- Fixed contact of a tap changer in transformer oil. It joins a coil's tap lead to a sliding bridge.
- Sits in an 8.00 mm reamed hole through a laminate bar 12 thick; the next stud is 18.85 away.
- The bridge's contact plane is 4 mm in front of the bar. The bridge is silver-plated copper, 27 long and 12 high with 1 mm bevels, and presses on two studs with 25 N in all. It slides on from the side, always with the supply off.
- Behind the bar arrives a 10 mm2 stranded copper lead, to be soldered.
- Current 23.1 A for years without moving.
- 7200 a year.

A contact that sits still for years must not grow an insulating oxide, so the stud is silver-plated. Under the silver is free-machining brass C360: it turns fast, which matters at 7200 a year, and it solders well.

The head is 12 across and 4 high, which brings its face to the bridge's plane. It leaves 6.8 mm to the next head. The rim is bevelled, 1.5 wide and 1 deep, so the bridge rides up instead of catching.

The shank is 8.06 across, 0.06 over the hole, and knurled so that it cannot turn while the lead is handled. The head's underside stops it at the right depth.

Behind the bar the tail narrows to 7 and runs on for 14 mm. A cup in its end, 4.2 wide and 10 deep, takes the stranded lead and holds the solder, away from the laminate.

CAD program (FreeCAD, mm):

```python
"""Tap stud. Its shank is turned 0.06 tight, knurled, and pressed into the contact bar; the lead is soldered into its tail."""

from math import radians, tan
import FreeCAD as App
import Part
from FreeCAD import Vector

POINT = tan(radians(31))  # depth of a drill's cone, over its radius
TAP_HEAD_D, TAP_HEAD_H, TAP_SHANK_D, TAP_SHANK_L, TAP_CUP_D, TAP_CUP_L = 12, 4, 8, 26, 4.2, 10
CONTACT_BAR_T = 12


def turned(corners):
    points = [Vector(r, 0, z) for r, z in corners]
    profile = Part.Face(Part.makePolygon(points + points[:1]))
    return profile.revolve(Vector(0, 0, 0), Vector(0, 0, 1), 360)


def drilled(d, depth):
    """The room of a blind hole under z = 0, with the drill's point."""
    return turned([(0, 0), (d / 2, 0), (d / 2, -depth), (0, -depth - POINT * d / 2)])


head, shank, tail = TAP_HEAD_D / 2, TAP_SHANK_D / 2 + 0.03, TAP_SHANK_D / 2 - 0.5
stud = turned([
    (0, TAP_HEAD_H),
    (head - 1.5, TAP_HEAD_H),
    (head, TAP_HEAD_H - 1),
    (head, 0),
    (shank, 0),
    (shank, -CONTACT_BAR_T),
    (tail, -CONTACT_BAR_T - 2),
    (tail, -TAP_SHANK_L),
    (0, -TAP_SHANK_L),
])
cup = drilled(TAP_CUP_D, TAP_CUP_L)
cup.Placement = App.Placement(Vector(0, 0, -TAP_SHANK_L), App.Rotation(Vector(1, 0, 0), 180))

result = stud.cut(cup)
Part.show(result)
```
